We need 4,000 coils a year for the two outer phases of an ironless linear motor, ten to a motor. The current is 1.89 A rms, with bursts of 7.55 A, at up to 125 °C in cast epoxy. In a lasting overload the hottest turn can reach 152 °C before the motor's thermistor trips.

Origin: the coil's centre in x, the blade's mid-plane in y, the stage base in z.

- Legs: upright, at x = ±6.67, within y = ±1.6. Identical legs stand 2.67 mm away; keep 0.2 mm of resin between them.
- A middle row of flat coils is in the way. Its legs fill y = ±1.6, and its end turns lie below z = 10.15 and above z = 33.85. This coil has to cross in front of those legs, inside those end turns, with 0.2 mm to spare.
- To the front, copper may reach y = −4.7.
- Circuit board: underside at z = 35.65, with pads at x = 2, y = −2.35 and −4.45, for laps 1.8 mm long.

The same coil, turned half round, must serve the rear.

The leg spacing settles the bundle. Of 2.67 mm, 0.2 must stay resin, so eight layers of 0.3 mm wire make a leg 2.4 mm wide and leave 0.27 mm. Six turns of 0.4 mm make it 2.4 mm deep, 48 turns in all.

To pass the flat legs, both end turns bend out to the front. They lie between y = −2.2 and −4.6, 0.6 mm clear of those legs. The body runs from z = 10.35 to 33.45, inside the flat coils' end turns. The legs sit 0.4 mm behind the mid-plane, which draws the end turns back within their room.

The wire is self-bonding enamelled copper, wound between a hollow and a domed cheek and bonded there. Winding it to shape avoids bending a finished bundle. Inside radii are 0.6 mm flatwise and 0.8 mm edgewise, twice the wire's size in each direction.

Each lead turns back in a U, which lifts it to the board and lays its end along the pad, on the wire's narrow 0.3 mm side.

The part in build123d (millimetres):

```python
"""Saddle coil."""

import functools
from build123d import *

HEIGHT = 37.5  # of the whole motor at work, above the stage base
POLE_PITCH = 16
CHANNEL_Z = HEIGHT - 0.8
FOOT_Z0 = 7.8
FOOT_COVER = 0.55  # of resin under the end turns
LINER_T = 0.25  # aramid paper, adhesive on both faces, cut to the board's outline
BOARD_T = 0.8
BOARD_Z = CHANNEL_Z - LINER_T - BOARD_T
LAP_L = 1.8  # of each coil lead, tinned and lying on its pad
WIRE_T, WIRE_W = 0.3, 0.4  # flat self-bonding magnet wire, class 180, over its enamel; the copper is 0.27 x 0.37
FLATWISE_R, EDGEWISE_R = 2 * WIRE_T, 2 * WIRE_W  # no bend is tighter inside than the mandrels that IEC 60317-0-2 proves the enamel on
LEAD_R = EDGEWISE_R + WIRE_W / 2
COIL_SPAN = POLE_PITCH * 5 / 6
COIL_GAP = 0.2  # of resin at least, between two phases
FLAT_LAYERS = 6
FLAT_W = FLAT_LAYERS * WIRE_T
FLAT_Z0 = FOOT_Z0 + FOOT_COVER
SADDLE_LAYERS, SADDLE_TURNS = 8, 6
SADDLE_W, SADDLE_T = SADDLE_LAYERS * WIRE_T, SADDLE_TURNS * WIRE_W
SADDLE_Z0, SADDLE_Z1 = FLAT_Z0 + FLAT_W + COIL_GAP, BOARD_Z - 2 * LEAD_R - WIRE_W / 2  # it passes through the flat coils' windows
SADDLE_H = SADDLE_Z1 - SADDLE_Z0 - SADDLE_T
CORNER_R, SADDLE_R = FLATWISE_R + SADDLE_W / 2, EDGEWISE_R + SADDLE_T / 2  # to the middle of the bundle
SADDLE_OUT = SADDLE_R + CORNER_R  # how far its end turns stand out
SADDLE_LAPS = [(2, -SADDLE_OUT + side * (SADDLE_W - WIRE_T) / 2) for side in (1, -1)]
LEAD_SIDES = (-1, 1)


def race_track(height, width):
    """A coil's outline, drawn flat: both legs and both end turns."""
    with BuildSketch(mode=Mode.PRIVATE) as outline:
        RectangleRounded(COIL_SPAN + width, height + width, FLATWISE_R + width)
        RectangleRounded(COIL_SPAN - width, height - width, FLATWISE_R, mode=Mode.SUBTRACT)
    return outline.sketch


@functools.cache
def make_saddle_coil():
    """A coil of an outer row, drawn as the bundle of its turns: both end turns are bent out to -y.

    The origin is the middle of the legs, which stands at y = 0.4, z = 21.9 from the brief's datum.
    """
    plan = race_track(4 * SADDLE_OUT, SADDLE_W)
    with BuildPart() as coil:
        with BuildSketch(Plane.YZ):  # seen along the travel
            with Locations((-2 * SADDLE_OUT, 0)):
                RectangleRounded(4 * SADDLE_OUT + SADDLE_T, SADDLE_H + SADDLE_T, EDGEWISE_R + SADDLE_T)
                RectangleRounded(4 * SADDLE_OUT - SADDLE_T, SADDLE_H - SADDLE_T, EDGEWISE_R, mode=Mode.SUBTRACT)
        extrude(amount=POLE_PITCH / 2, both=True)
        with BuildSketch():  # seen from above
            with Locations((0, SADDLE_OUT)):
                add(plan)
        extrude(amount=SADDLE_H, both=True, mode=Mode.INTERSECT)
        for (x, y), side in zip(SADDLE_LAPS, LEAD_SIDES):
            with BuildSketch(Plane.XZ.offset(-y)):  # a lead's U
                with Locations((x + side * LAP_L / 2, (SADDLE_H + SADDLE_T) / 2 + LEAD_R)):
                    SlotCenterToCenter(2 * LAP_L, 2 * LEAD_R + WIRE_W)
                    SlotCenterToCenter(2 * LAP_L, 2 * LEAD_R - WIRE_W, mode=Mode.SUBTRACT)
                with Locations((x + side * (LAP_L / 2 + COIL_SPAN / 2), 0)):
                    Rectangle(COIL_SPAN, 2 * SADDLE_H, mode=Mode.SUBTRACT)
            extrude(amount=WIRE_T / 2, both=True)
    return coil.part


result = make_saddle_coil()
```
